In a clockwork musical movement, this wheel passes the spring's torque from the winding arbor to the drum, but lets the arbor turn freely the other way for winding. Heights are from the mounting face, along the arbor.

- Arbor: 4.94 mm thick; the wheel turns on it and rests on a boss at 3.4 mm.
- Fixed on the arbor is a ratchet with six teeth, from 6.3 to 8.3 mm. Root radius 4.1 mm, tip radius 4.55 mm, one face of each tooth radial. Above it is a 7.6 mm hub.
- The drum's bevel pinion has 10 teeth of module 0.5, shifted by +0.4. Its axis crosses the arbor's at right angles at 11.5 mm, and its large end is 10 mm from the arbor's axis.
- Four drum turns for each turn of the arbor.
- Torque up to 63 N mm.
- Other parts leave a radius of 10.4 mm.
- Greased, quiet, 50,000 a year.

The 4:1 ratio asks for 40 bevel teeth. I mould the wheel in acetal, which runs well on steel and is springy enough to carry its own pawls, so there are no separate clicks or springs.

Four pawls, 0.8 mm thick, 2 mm high and 5.2 mm long, grow inward from the rim and lie along the ratchet. Winding lifts each tip 0.4 mm, which strains it by 1.5 x 0.8 x 0.4 / 5.2² = 1.8%.

With six teeth and four pawls, two opposite pawls catch together every 30 degrees. They share the torque as 63 / (2 x 4.3) = 7.3 N each, or under 5 MPa along the pawl.

The rim is 10.1 mm in radius, 0.3 mm inside the limit. Four narrow spokes join it to the hub and keep the moulding free of thick lumps. The 5.1 mm bore runs loose on the arbor.

CAD program (CadQuery, mm):

```python
"""Drive gear. Bevel wheel with four pawls round the ratchet."""

from math import cos, pi, radians, sin, tan
import cadquery as cq

AXIS = 11.5
WALL = 1.2
ARBOR_D = 5
HUB_Z, PAWL_Z, PAWL_H, PAWL_T, PAWL_LEAN, PAWLS = 3.5, 6.2, 2, 0.8, 10, 4
RATCHET_ROOT = 4.1
RIM_R = 7.8
BEVEL_M, BEVEL_Z, BEVEL_PINION = 0.5, 40, 10
SHIFT = 0.4


def polar(r, angle):
    return r * cos(radians(angle)), r * sin(radians(angle))


def level(z):
    return cq.Workplane("XY", origin=(0, 0, z))


def turned(*points):
    """A solid of revolution about z from its (radius, z) outline."""
    return cq.Workplane("XZ").polyline(points).close().revolve(360, (0, 0), (0, 1))


def around(body, count):
    """Copies of a body, evenly spaced about z."""
    return (
        cq.Workplane("XY")
        .polarArray(0, 0, 360, count)
        .eachpoint(lambda loc: body.val().moved(loc))
    )


PAWL_TIP = cq.Vector(RATCHET_ROOT + 0.05, -0.03)
PAWL_WAY = cq.Vector(*polar(1, PAWL_LEAN - 90))
PAWL_L = 5.2

outer, drop, narrow = BEVEL_M * BEVEL_Z / 2, BEVEL_M * BEVEL_PINION / 2, 0.8
half = BEVEL_M * (pi / 4 - SHIFT * tan(radians(20))) - 0.03
low, high = -BEVEL_M * (1.2 + SHIFT), BEVEL_M * (0.9 - SHIFT)
flank = [(side * (half - z * tan(radians(20))), z - drop) for side, z in ((-1, low - 0.2), (1, low - 0.2), (1, high), (-1, high))]
tooth = (
    cq.Workplane("YZ", origin=(outer, 0, 0))
    .polyline([(y, AXIS + z) for y, z in flank])
    .close()
    .workplane(offset=outer * (narrow - 1))
    .polyline([(y * narrow, AXIS + z * narrow) for y, z in flank])
    .close()
    .loft()
)

rim = turned(
    (RIM_R, PAWL_Z - WALL),
    (outer + 0.1, PAWL_Z - WALL),
    (outer + 0.1, AXIS + low - drop),
    (RIM_R, AXIS + (low - drop) * RIM_R / outer),
)
hub = level(HUB_Z).circle(RATCHET_ROOT - 0.2).extrude(PAWL_Z - HUB_Z)
spokes = level(PAWL_Z).polarArray(5.5, 18, 360, PAWLS).rect(5.4, 1.3).extrude(-WALL)

side, root = cq.Vector(PAWL_T, 0), PAWL_TIP + PAWL_WAY * (PAWL_L + 1.3)
pawl = (
    level(PAWL_Z)
    .polyline([PAWL_TIP, root, root + side, PAWL_TIP + side])
    .close()
    .extrude(PAWL_H)
)

result = (
    rim.union(around(tooth, BEVEL_Z))
    .union(hub)
    .union(spokes)
    .union(around(pawl, PAWLS))
    .faces("<Z")
    .workplane(origin=(0, 0, 0))
    .hole(ARBOR_D + 0.1)
)
```
